This pinion links two wheels in a robot servo: one is fixed on it, the other is driven by it. All levels are in mm above the deck.
- Bushes: 2.29 bore as fitted, level 3.25 to 5.65 and 11.05 to 14.35; their facing ends limit end movement.
- Carried wheel: a roof at level 6.0 to 8.0 with a 12-tooth hole, module 0.3, shift 0.4, tooth spaces 3.89 across.
- Driven wheel: 58 teeth, module 0.3, 20°, shift −0.4, level 8.25 to 11.0, centres 10.5 apart.
- At stall: 0.5 N·m, and 200 N on the upper bush.
- 944 rpm unloaded, greased.
- 1,500 pieces a year.

Twelve teeth of module 0.3 have a root of only 3.09 mm. Bored for a pin of 2.3 mm, the rim would be about 0.4 mm, so pinion and journals are made in one piece.

At stall the teeth carry up to 0.5 N·m / 1.8 mm = 280 N, before friction. 16MnCr5, case hardened, gives hard flanks and journals over a tough core. The part is turned, hobbed, hardened, then ground on journals and joint.

The journals are 2.26 mm, with 0.03 mm of play in the bushes. Where the upper one meets the teeth, 200 N × 1.7 mm bends it to about 300 MPa.

The toothed length is 5.3 mm, from level 5.7 to 11.0, which leaves 0.05 mm to each bush. Its lower 2.3 mm is ground down to 3.9 mm and pressed into the wheel, 0.01 mm tight on the tips; the full teeth above stop on the roof.

The model, in CadQuery:

```python
"""Second pinion, upright as in the brief. Its z = 0 is the lower, or rear, end of the teeth, at level 5.7 above the deck.

A name that ends in _Z is a level counted from 2.5 below the deck, so it is 2.5 more than the brief's.
"""

import math
import cadquery as cq

EDGE = 0.2  # broken edges
LEAD = 0.3  # lead-in of seats
STAGES = [(0.3, (10, 0.45), (61, -0.92)), (0.3, (15, 0.6), (56, -1.07)), (0.3, (12, 0.4), (58, -0.4)), (0.5, (12, 0.5), (39, -0.5))]
PINION_Z = [(2.55, 4.55), (2.55, 5.3), (8.2, 13.5), (5.45, 13.5)]  # ends of the four pinions
STUB_D = {1: 4.9, 2: 3.9, 3: 6.6}  # a pinion's teeth are ground down to this where they are pressed into a wheel
CROWN_Z = 10.5
JOURNAL_BORE = 2.3
JOURNAL_D = JOURNAL_BORE - 0.04  # the journals keep 0.03 of play once their bushes are pressed in
INSERT_L = 3.3
INSERT_PROUD = 0.15
CEILING_Z = 13.7
TOWER_Z = 7.75
TOWER_BUSH_L = 2
DECK_SEAT_Z = -0.6
COVER_SEAT_Z = CEILING_Z - INSERT_PROUD + INSERT_L
PIN_END_PLAY = 0.15
PIN_L = round(COVER_SEAT_Z - DECK_SEAT_Z - PIN_END_PLAY, 2)
SPINDLE_Z = (TOWER_Z - TOWER_BUSH_L, DECK_SEAT_Z + PIN_L)  # the second pinion is one with its pin, since no bore under 3 is ground


def polar(r, a):
    return r * math.cos(a), r * math.sin(a)


def pinion_teeth(stage):
    module, pinion, _ = STAGES[stage]
    return module, *pinion, 0, 20


def tip_d(gear):
    module, teeth, shift, *_ = gear
    return round(module * (teeth + 2 + 2 * shift), 2)


def root_d(gear):
    module, teeth, shift, *_ = gear
    return module * (teeth - 2.5 + 2 * shift)


def half_tooth(gear, r):
    """Half the angle that an involute tooth spans at radius r."""
    module, teeth, shift, thinning, angle = gear
    pressure = math.radians(angle)
    local = math.acos(min(1, module * teeth / 2 * math.cos(pressure) / r))
    return (math.pi / 2 + 2 * shift * math.tan(pressure) - thinning / module) / teeth + math.tan(pressure) - pressure - math.tan(local) + local


def gear_outline(gear):
    """Involute teeth, the first on +X."""
    teeth, root, tip = gear[1], root_d(gear) / 2, tip_d(gear) / 2
    flank = [(r, half_tooth(gear, r)) for r in (root + (tip - root) * k / 6 for k in range(7))]
    pitch = 2 * math.pi / teeth
    outline = cq.Workplane("XY").moveTo(*polar(root, -flank[0][1]))
    for a in (i * pitch for i in range(teeth)):
        rise = [polar(r, a - h) for r, h in flank]
        fall = [polar(r, a + h) for r, h in flank[::-1]]
        outline = (
            outline.spline(rise[1:], includeCurrent=True)
            .threePointArc(polar(tip, a), fall[0])
            .spline(fall[1:], includeCurrent=True)
            .threePointArc(polar(root, a + pitch / 2), polar(root, a + pitch - flank[0][1]))
        )
    return outline.close()


def length(levels):
    return round(levels[1] - levels[0], 3)


gear = pinion_teeth(2)
teeth = gear_outline(gear).extrude(length(PINION_Z[2]))

# The stub has a lead-in at its free end
r, outside = STUB_D[2] / 2, tip_d(gear)
shoulder = round(CROWN_Z - PINION_Z[2][0], 3)
ground = (
    cq.Workplane("XZ")
    .polyline([(r - LEAD, 0), (r, LEAD), (r, shoulder), (outside, shoulder), (outside, 0)])
    .close()
    .revolve(360, (0, 0, 0), (0, 1, 0))
)

pin = (
    cq.Workplane("XY", origin=(0, 0, SPINDLE_Z[0] - PINION_Z[2][0]))
    .circle(JOURNAL_D / 2)
    .extrude(length(SPINDLE_Z))
    .edges("%CIRCLE")
    .chamfer(EDGE)
)

result = teeth.cut(ground).union(pin)
```
